A hand-turned lift screw raises the head of a laboratory machine, and we need the stop that ends its upward travel. Take the stop face as zero, heights upward. From there the screw's plain end is 6.96 mm in diameter and 15.5 mm long, and may be machined as you need. Below zero is the Tr10 thread. The bronze nut comes up from below; its flat top is 17 mm across, with a thread 10.5 mm in major diameter. It presses on the stop with up to 620 N, while the screw tries to go on turning with about 0.4 N m.

With the head down, a steel shelf has its top 7 mm above zero and surrounds the stop with a 16 mm hole. The stop goes on last, from above, and is secured from behind in that position. Indoor air, sometimes damp. 600 a year.

The stop must take 620 N along the screw, yet go on after the nut. That rules out a shoulder on the screw itself, so it is a separate sleeve, turned from 303 stainless bar because of the damp.

The bore is 7 mm for the 6.96 mm seat. The outside is 14 mm, which leaves 1 mm all round in the shelf's hole. After its 0.4 mm chamfer the stop face is 13.2 mm across. It meets the nut on a ring from 10.5 to 13.2 mm, about 50 mm², so the pressure is 12 MPa.

An M3 thread runs across both walls for a screw through the shaft. In double shear it sees 620 / (2 × 5.03) = 62 MPa, and it also stops the collar from turning. It lies 10.5 mm above the stop face, so with the head down it stands clear above the shelf and a key reaches it. The length of 15 mm stays within the seat and leaves 3 mm of wall above the thread.

The model, in build123d:

```python
"""Upper collar."""

from build123d import *

UPPER_COLLAR = (7, 14)
COLLAR_L = 15
COLLAR_SCREW = 10.5
X, Y, Z = Vector(1, 0, 0), Vector(0, 1, 0), Vector(0, 0, 1)
ADD = Mode.ADD
CUT = Mode.SUBTRACT
STANDING = (Align.CENTER, Align.CENTER, Align.MIN)


def at(point, way=Z, x=None):
    """A place whose z points along way."""
    return Location(Plane(point, x if x is not None else Y if abs(way.X) > 0.9 else X, way))


def revolved(profile, mode=ADD):
    """A profile of (radius, z), turned about z."""
    with BuildSketch(Plane.XZ) as sketch:
        Polygon(*profile, align=None)
    revolve(sketch.sketch.face(), Axis.Z, mode=mode)


def holes(d, points, way, depth, mode=CUT):
    with Locations(*[at(point, way) for point in points]):
        Cylinder(d / 2, depth, align=STANDING, mode=mode)


def lead_in(d, points, way, size=0.4):
    with Locations(*[at(point, way) for point in points]):
        Cone(d / 2 + size, d / 2 - 0.2, size + 0.2, align=STANDING, mode=CUT)


def rod(d, length, edge=0.5):
    revolved([(0, 0), (d / 2 - edge, 0), (d / 2, edge), (d / 2, length - edge), (d / 2 - edge, length), (0, length)])


COLLAR_EDGE = 0.4


def stop_collar(bore, outside):
    """The stop face is z = 0; the cross screw runs along x, in the threads of both walls."""
    with BuildPart() as collar:
        rod(outside, COLLAR_L, COLLAR_EDGE)
        Hole(bore / 2)
        lead_in(bore, [(0, 0, 0)], Z, COLLAR_EDGE)
        holes(3, [(-outside / 2, 0, COLLAR_SCREW)], X, outside)
    return collar.part


result = stop_collar(*UPPER_COLLAR)
```
